- Ends the upward swing of one arm of a hanging delta robot.
- Datum: the arm's shoulder axis; x outward, z up.
- The arm carries a polyurethane buffer, 30 mm across. Its flat top lies 44 mm off the shoulder axis and its centre 45 mm out along the arm. It must land flat when the arm points 52° up.
- A top plate has its underside at z = 90. Two M6 screws come down through it at x = -21 and x = -8 and reach 11.5 mm below it.
- The arm's hub is 36 mm in radius and runs out along the arm with a flat top, 8 mm below the buffer's. A fixed plate stands inward of x = -37.
- The arm can push with 120 N m.
- 450 a year, dry indoor use.

At 45 mm from the axis, 120 N m pushes with 2.7 kN, square to the buffer's face. Of that, 1.6 kN presses the block up against the plate and 2.1 kN tries to slide it inward. Two M6 screws at about 9 kN each hold 2.7 kN by friction, so no dowel is needed.

The block is a plain profile milled from 6061 and anodised, 25 mm wide and 40 mm high. Its working face slopes at 52°, from (-16.8, 50) to (6.7, 80), exactly where the buffer's top lies at the end of the swing. The face is 38 mm long and takes the whole 30 mm length of the buffer. At the end of the swing the block stays 8 mm clear of the hub, and its back at x = -29 stays 8 mm off the fixed plate. The M6 threads are 14 mm deep for 11.5 mm of screw.

CAD program (FreeCAD, mm):

```python
"""Stop block, lying on its side: the origin is on the shoulder axis, x outward, y up (the brief's z), and z runs across its width."""

import math
import FreeCAD as App
import Part
from FreeCAD import Vector

ARM_UP = 52
PITCH = {3: 0.5, 4: 0.7, 5: 0.8, 6: 1, 10: 1.5}
TAP_DRILL = {3: 2.5, 4: 3.3, 5: 4.2, 6: 5, 10: 8.5}
DRILL_POINT = 140
BRACKET_TOP = 90
FRAME_THREAD = 14
STOP_W, STOP_BACK_X, STOP_BOTTOM, STOP_KNEE = 25, -29, 50, 80
STOP_SCREWS_X = (-21, -8)
HUB_R = 36
BUFFER_H = 8


def point_length(d):
    return d / 2 / math.tan(math.radians(DRILL_POINT / 2))


def tap_drill_depth(size, thread):
    return thread + 4 * PITCH[size]


def tapped(size, thread, origin, direction):
    """A blind metric thread with its tap drill's hole."""
    drill = TAP_DRILL[size]
    depth = tap_drill_depth(size, thread)
    hole = Part.makeCylinder(size / 2, thread, origin, direction)
    bore = Part.makeCylinder(drill / 2, depth, origin, direction)
    point = Part.makeCone(drill / 2, 0, point_length(drill), origin + direction * depth, direction)
    return hole.multiFuse([bore, point]).removeSplitter()


def stop_face_x(z):
    """The stop's face is where the top of the buffer lies when the arm is right up."""
    return (z * math.cos(math.radians(ARM_UP)) - HUB_R - BUFFER_H) / math.sin(math.radians(ARM_UP))


STOP_OUTLINE = [(STOP_BACK_X, STOP_BOTTOM), (stop_face_x(STOP_BOTTOM), STOP_BOTTOM), (stop_face_x(STOP_KNEE), STOP_KNEE), (stop_face_x(STOP_KNEE), BRACKET_TOP), (STOP_BACK_X, BRACKET_TOP)]

points = [Vector(x, y, 0) for x, y in STOP_OUTLINE]
block = Part.Face(Part.makePolygon(points + points[:1])).extrude(Vector(0, 0, STOP_W))
for x in STOP_SCREWS_X:
    block = block.cut(tapped(6, FRAME_THREAD, Vector(x, BRACKET_TOP, STOP_W / 2), Vector(0, -1, 0)))

result = block.removeSplitter()
Part.show(result)
```
